Design the shaft that joins motor, brake and reducer input in a robot joint, and lets a fixed 18 mm cable sleeve pass through its middle. From the reducer's back face, forwards positive, it carries: an encoder ring with a 23 mm seat at -57 to -54; a brake hub, 24 mm bore, at -48.5 to -39.5; a ball bearing, 25 mm bore, at -36 to -29; a motor rotor, 28 mm bore, at -26 to -6; a second such bearing at -1.5 to 5.5; the wave generator, 24 mm bore, at 5.5 to 22; and the lip of a 22 mm shaft seal at 24.4. In front of the shaft, at 27.5, lies the sleeve's flange, 31 mm across, which the shaft must not touch. It turns at up to 4,600 rpm, and the brake grips with 1.3 N m. Rotor and encoder ring are bonded on; bearings, brake hub and wave generator are pressed. Yearly quantity: 400.

A sleeve of 18 mm inside and bearings of 25 mm outside leave little room for the wall. A 20 mm bore gives the sleeve 1 mm of air all round and leaves 2.5 mm of steel under the bearings.

The largest seat is the rotor's, in the middle, and the diameters fall towards both ends: 28, 25, 24 and 23 mm to the rear, 28, 25, 24 and 22 mm to the front. Each piece slides freely over the smaller seats and grips only on its own. The rotor's two shoulders also locate the bearings.

Strength decides nothing. At the 24 mm brake seat, 1.3 N m gives about 1 MPa of shear. The thin wall matters for the fits: at the seal it is only 1 mm, and it must stay round. I choose 42CrMo4, tempered, turned, drilled through, nitrided 0.3 mm deep and then ground. Without nitriding it is too soft for the seal: at 4,600 rpm the lip runs at 5.3 m/s and wants a track of about 55 HRC, and the tempered steel has about 30, so that the lip wears a groove and lets the reducer's grease out. Grinding comes last, because the thin wall can warp a little in the furnace. It may take no more than 0.05 mm off the radius, and must leave the track at least 600 HV, with the case still 0.2 mm deep.

The two 24 mm seats are 0.04 mm over size for their press fits, the bearing seats 0.01 mm over, and the bonded seats 0.04 mm under. The shaft is 83.5 mm long.

The part in CadQuery (millimetres):

```python
"""Large motor shaft."""

import cadquery as cq

LEAD_IN = 0.5
PRESS = 0.02
GLUE_GAP = 0.04

out = 29
cam = (12, 22)
shaft_seal = (22, 28, 4)
motor_seal = (28, 37, 4)
can_floor = -29
can_back = -38.5
rotor_seat = 28
bearing = (25, 37, 7)
shaft_d = 24
shaft_bore = 20
ring_seat = 23
brake_back = -52.5

NOSE_GAP = 2.5
STANDOFF = 7
ENCODER_T = 4
ENCODER_LIP = 1.2
ENCODER_GAP = 1.3

ring_face = brake_back - STANDOFF + ENCODER_GAP
tail = ring_face + ENCODER_LIP
plate_top = cam[0] - 0.5
snap = plate_top - motor_seal[2] - 2
bearings = (can_floor - bearing[2], snap - bearing[2])


def motor_shaft_profile():
    """Seats from the tail on: encoder ring, brake hub, bearing, rotor, bearing, wave generator, seal."""
    bore, ring, hub = shaft_bore / 2, (ring_seat - GLUE_GAP) / 2, (shaft_d + 2 * PRESS) / 2
    journal, rotor, edge = (bearing[0] + 0.01) / 2, (rotor_seat - GLUE_GAP) / 2, 0.15
    nose = shaft_seal[0] / 2
    rising = ((ring, tail), (hub, ring_face + ENCODER_T + 0.3), (journal, can_back - 1), (rotor, can_floor))
    falling = ((rotor, bearings[1]), (journal, snap - 0.2), (hub, cam[1]), (nose, out - NOSE_GAP))
    points = []
    for (r, z), below in zip(rising, (bore, ring, hub, journal)):
        points += [(below, z), (r - edge, z), (r, z + LEAD_IN)]
    for (r, z), below in zip(falling, (journal, hub, nose, bore)):
        points += [(r, z - LEAD_IN), (r - edge, z), (below, z)]
    return points


# 42CrMo4, nitrided 0.3 deep before the last grinding: the seal's track keeps at least 600 HV, and 0.2 of case
profile = motor_shaft_profile()

result = cq.Workplane("XZ").polyline(profile).close().revolve(360, (0, 0), (0, 1))
```
